Under a drone's battery tray hangs a box that houses an amplifier and carries a horn loudspeaker. Datum: aircraft centre on the tray's underside, x forward, z up.

- Tray: M3 screws come down at x -70 and 80, y ±109. No hand fits underneath at that stage.
- Horn bracket: bolted under the floor, whose underside is at z -84; M4 at x 28 and 84, y ±44
- Amplifier: 110 × 70 × 32 mm, stands on the floor; M3 at x -68 and 28, y ±28; 30 W of sound, so it needs air
- Four cable sockets in the floor, 8.2 mm holes: (108, -68), (88, -68), (-50, 62), (-70, 62)
- A front guard, 196 mm wide inside, closes the front at x 136. M3 screws enter its sides at x 111, z -70 and -22.
- Leg brackets from y ±144 outward
- Load: about 1.2 kg at 8 g, some 95 N
- 30 a year, outdoors

Thirty light boxes a year are laser and brake work. 5052 bends without cracking, and 1.2 mm is enough. The tray is the lid and the guard is the front, so one sheet with five bends makes floor, two sides, rear wall and two flanges.

The flanges turn outward to y ±116 to meet the tray's screws. They and the sides for the guard have 4.2 mm holes for clinch nuts, since no spanner gets in later. Near the front the sides are cut down 8 mm and the flanges end. The floor runs on as a tongue toward the guard.

The horn loads the floor most. With 80 N on its feet, 54 mm in from the sides, and only 100 mm of floor working, the stress is about 90 MPa, under half of yield.

Six slots of 5 × 40 mm in each side cool the amplifier. The rear wall is narrower than the inside, so the corners stay open and need no welding.

The model, in FreeCAD:

```python
"""Payload box. x and y are the brief's; z counts from the ground, and the tray's underside is at z 492."""

import math

import FreeCAD as App
import Part
from FreeCAD import Vector

CLEAR = {2.5: 2.9, 3: 3.4, 4: 4.5, 5: 5.5, 6: 6.6}
CLINCH_HOLE = {3: 4.2, 4: 5.4}
CORNERS = ((1, -1), (1, 1), (-1, 1), (-1, -1))
TRAY_Z = 494
TRAY_T = 2
BOX_Z, BOX_HALF, BOX_T, BOX_REAR_X, BOX_FRONT_X, BOX_FLANGE_X, BOX_FLANGE_Y = 408, 98, 1.2, -88, 122, 96, 116
BOX_TOP, BOX_SIDE_TOP, BOX_TONGUE = TRAY_Z - TRAY_T, 484, (134, 84)
BOX_SCREWS = [(x, s * 109) for x in (-70, 80) for s in (-1, 1)]
BOX_VENTS, BOX_VENT, BOX_VENT_Z = range(-50, 51, 20), (5, 40), 446
BOX_SOCKETS = [(108, -68), (88, -68), (-50, 62), (-70, 62)]  # feed, firing unit, horn, player
M8_HOLE = 8.2
GUARD_SCREWS = [(111, 422), (111, 470)]
AMPLIFIER_X = -20
AMPLIFIER_SCREWS = [(AMPLIFIER_X + sx * 48, sy * 28) for sx, sy in CORNERS]
HORN_PIVOT = (56, 0, 246)
STIRRUP_SCREW = (28, 44)
STIRRUP_HOLES = [(HORN_PIVOT[0] + sx * STIRRUP_SCREW[0], sy * STIRRUP_SCREW[1]) for sx, sy in CORNERS]


def block(xs, ys, zs):
    low = Vector(min(xs), min(ys), min(zs))
    return Part.makeBox(max(xs) - low.x, max(ys) - low.y, max(zs) - low.z, low)


def rounded(points, radii):
    """A polygon with a radius at each corner; 0 leaves the corner sharp."""
    corners = []
    for i, (p, r) in enumerate(zip(points, radii)):
        if not r:
            corners.append((p, None, p))
            continue
        u = (points[i - 1] - p).normalize()
        v = (points[(i + 1) % len(points)] - p).normalize()
        half = u.getAngle(v) / 2
        reach = r / math.tan(half)
        middle = p + (u + v).normalize() * (r / math.sin(half) - r)
        corners.append((p + u * reach, middle, p + v * reach))
    edges = []
    for i, (first, middle, last) in enumerate(corners):
        if middle is not None:
            edges.append(Part.Arc(first, middle, last).toShape())
        edges.append(Part.LineSegment(last, corners[(i + 1) % len(corners)][0]).toShape())
    return Part.Face(Part.Wire(edges))


def bent_strip(points, t, r, plane):
    """The section of a sheet of thickness t that follows a middle line, bent to the inside radius r."""
    line = [Vector(x, y, 0) for x, y in points]
    ways = [(b - a).normalize() for a, b in zip(line, line[1:])]
    lefts = [Vector(-w.y, w.x, 0) for w in ways]
    mitres = [lefts[0], *((a + b) * (1 / (1 + a.dot(b))) for a, b in zip(lefts, lefts[1:])), lefts[-1]]
    turns = [a.cross(b).z for a, b in zip(ways, ways[1:])]
    sides = [[p + m * (s * t / 2) for p, m in zip(line, mitres)] for s in (1, -1)]
    radii = [[0, *(r if s * turn > 0 else r + t for turn in turns), 0] for s in (1, -1)]
    section = rounded(sides[0] + sides[1][::-1], radii[0] + radii[1][::-1])
    section.Placement = plane
    return section


def vent(x):
    """An upright slot through both side walls."""
    width, height = BOX_VENT
    w, h = width / 2, (height - width) / 2
    y, low, high = -BOX_HALF, BOX_VENT_Z - h, BOX_VENT_Z + h
    wire = Part.Wire([
        Part.LineSegment(Vector(x + w, y, low), Vector(x + w, y, high)).toShape(),
        Part.Arc(Vector(x + w, y, high), Vector(x, y, high + w), Vector(x - w, y, high)).toShape(),
        Part.LineSegment(Vector(x - w, y, high), Vector(x - w, y, low)).toShape(),
        Part.Arc(Vector(x - w, y, low), Vector(x, y, low - w), Vector(x + w, y, low)).toShape(),
    ])
    return Part.Face(wire).extrude(Vector(0, 2 * BOX_HALF, 0))


m, r = BOX_T / 2, BOX_T + 0.3
start = BOX_REAR_X + BOX_T + r + 1.5
side = [(BOX_HALF - m, BOX_Z + m), (BOX_HALF - m, BOX_TOP - m), (BOX_FLANGE_Y, BOX_TOP - m)]
across = App.Placement(Vector(start, 0, 0), App.Rotation(Vector(1, 1, 1), 120))
part = bent_strip([(-y, z) for y, z in reversed(side)] + side, BOX_T, r, across).extrude(Vector(BOX_FRONT_X - start, 0, 0))
part = part.cut(block((BOX_FLANGE_X, BOX_FRONT_X), (-BOX_FLANGE_Y, BOX_FLANGE_Y), (BOX_SIDE_TOP, BOX_TOP)))
tongue = block((BOX_FRONT_X, BOX_TONGUE[0]), (-BOX_TONGUE[1], BOX_TONGUE[1]), (BOX_Z, BOX_Z + BOX_T))

rear = [(BOX_REAR_X + m, BOX_SIDE_TOP), (BOX_REAR_X + m, BOX_Z + m), (start, BOX_Z + m)]
along = App.Placement(Vector(0, BOX_HALF - 4, 0), App.Rotation(Vector(1, 0, 0), 90))
rear_wall = bent_strip(rear, BOX_T, r, along).extrude(Vector(0, -2 * (BOX_HALF - 4), 0))
part = part.fuse([tongue, rear_wall]).removeSplitter()

openings = [vent(x) for x in BOX_VENTS]
for x, z in GUARD_SCREWS:
    openings.append(Part.makeCylinder(CLINCH_HOLE[3] / 2, 2 * BOX_HALF, Vector(x, -BOX_HALF, z), Vector(0, 1, 0)))
part = part.cut(openings)

drills = []
for points, d in ((BOX_SCREWS, CLINCH_HOLE[3]), (AMPLIFIER_SCREWS, CLEAR[3]), (STIRRUP_HOLES, CLEAR[4]), (BOX_SOCKETS, M8_HOLE)):
    for x, y in points:
        drills.append(Part.makeCylinder(d / 2, BOX_TOP - BOX_Z, Vector(x, y, BOX_Z)))
part = part.cut(drills)

result = part.removeSplitter()
Part.show(result)
```
